The two shells of a grab are kept in step by a link made as a frame, with one bar on each side of the hydraulic cylinder. This job is the bar.

It joins two round bosses, 65 mm in diameter and 36 mm long, whose axes are parallel and 376.7 mm apart. The bar sits at mid-length of the bosses. They work between levers 45 mm apart, and the bar must swing in the same gap.

In normal work it carries little. When one blade hits a stump, it takes 86 kN in tension or 84 kN in compression, depending on the side. That can happen every day, in mud and dust. These loads are for 250 bar in the cylinder; if the oil climbs to the relief valve's 300 bar, they peak at 103 and 100 kN. Make 300 a year.

Compression decides this bar. It is flat, so it would buckle sideways, and the thickness matters more than the area. At 15 mm thick and 50 mm high, with hinged ends 377 mm apart, a perfectly straight bar buckles at about 205 kN. A real one is never quite straight: by buckling curve c of EN 1993-1-1 it holds about 123 kN, 1.5 times the daily 84 kN and 1.2 times the 100 kN peak. In 10 mm plate even a straight bar would buckle at 61 kN and fail.

The plain section is 750 mm², so the 86 kN pull gives 115 MPa, and the 103 kN peak 137 MPa. S355 is enough and welds without preheat.

The bar is laser cut from plate, 328 mm long. Each end is hollowed to the boss's 32.5 mm radius. The boss then nests in the hollow, which sets the distance for welding and lets the seam run along both faces. With 15 mm in a 45 mm gap, 15 mm stays free on each side.

CAD program (OpenSCAD, mm):

```openscad
// Link bar.

$fn = 96;

HEAVY_PLATE = 15;
SKIN = 6;
BOSS_D = 65;
PIVOT_X = 210;
PIVOT_Z = 450;
SHOULDER = [239, -152];
SKIN_R = 172;
BACK_ANGLE = 81;  // where the shoulder's arc starts
LEG_ANGLE = 2.5;  // and ends
BLADE_T = 20;
BLADE_LAND = 3;
// the right shell's link pin, from straight down; placed to keep the link at least 41 degrees from dead centre
LOWER_ARM = 100;
LOWER_LEAN = 5;
TIMING_LEAN = 48;  // the left shell's link pin, leaning inward
LINK_W = 50;
eps = 0.01;

function polar(r, angle, about = [0, 0]) = about + r * [cos(angle), sin(angle)];

NEUTRAL_R = SKIN_R - SKIN / 2;
ARC_L = NEUTRAL_R * (BACK_ANGLE - LEG_ANGLE) * PI / 180;

// A point of the shell: along the skin from the start of its arc, and above its outer face.
function skin(along, above = 0) =
    let (
        on_arc = min(max(along, 0), ARC_L),
        angle = BACK_ANGLE - on_arc / NEUTRAL_R * 180 / PI
    )
    polar(along - on_arc, angle - 90, polar(SKIN_R + above, angle, SHOULDER));

TIP_AT = ARC_L + (skin(ARC_L, BLADE_T - BLADE_LAND)[1] + PIVOT_Z) / cos(LEG_ANGLE);
TIP = skin(TIP_AT, BLADE_T - BLADE_LAND);
SWING = atan2(TIP[0], -TIP[1]) + asin(PIVOT_X / norm(TIP));  // until the edges meet
LOWER_PIN = polar(LOWER_ARM, -90 - LOWER_LEAN);
LOWER_SHUT = polar(LOWER_ARM, -90 - LOWER_LEAN - SWING);

// The left shell's arm at which one link fits both the open and the shut grab, so that the blades meet in the middle.
function timing_arm() =
    let (
        a = [2 * PIVOT_X + LOWER_PIN[0], -LOWER_PIN[1]],
        b = [2 * PIVOT_X + LOWER_SHUT[0], -LOWER_SHUT[1]],
        u = polar(1, 90 + TIMING_LEAN),
        v = polar(1, 90 + TIMING_LEAN - SWING)
    )
    (b * b - a * a) / (2 * (a * u - b * v));

TIMING_PIN = polar(timing_arm(), 90 + TIMING_LEAN);
HIGH_X = -PIVOT_X - TIMING_PIN[0];
HIGH_Z = PIVOT_Z + TIMING_PIN[1];
LOW_X = PIVOT_X + LOWER_PIN[0];
LOW_Z = PIVOT_Z + LOWER_PIN[1];
LINK_L = norm([HIGH_X - LOW_X, HIGH_Z - LOW_Z]);

module bar() {
    difference() {
        cube([LINK_L - BOSS_D * 0.75, LINK_W, HEAVY_PLATE], center = true);
        for (x = [-LINK_L / 2, LINK_L / 2])
            translate([x, 0, 0])
                cylinder(h = HEAVY_PLATE + 2 * eps, d = BOSS_D, center = true);
    }
}

bar();
```
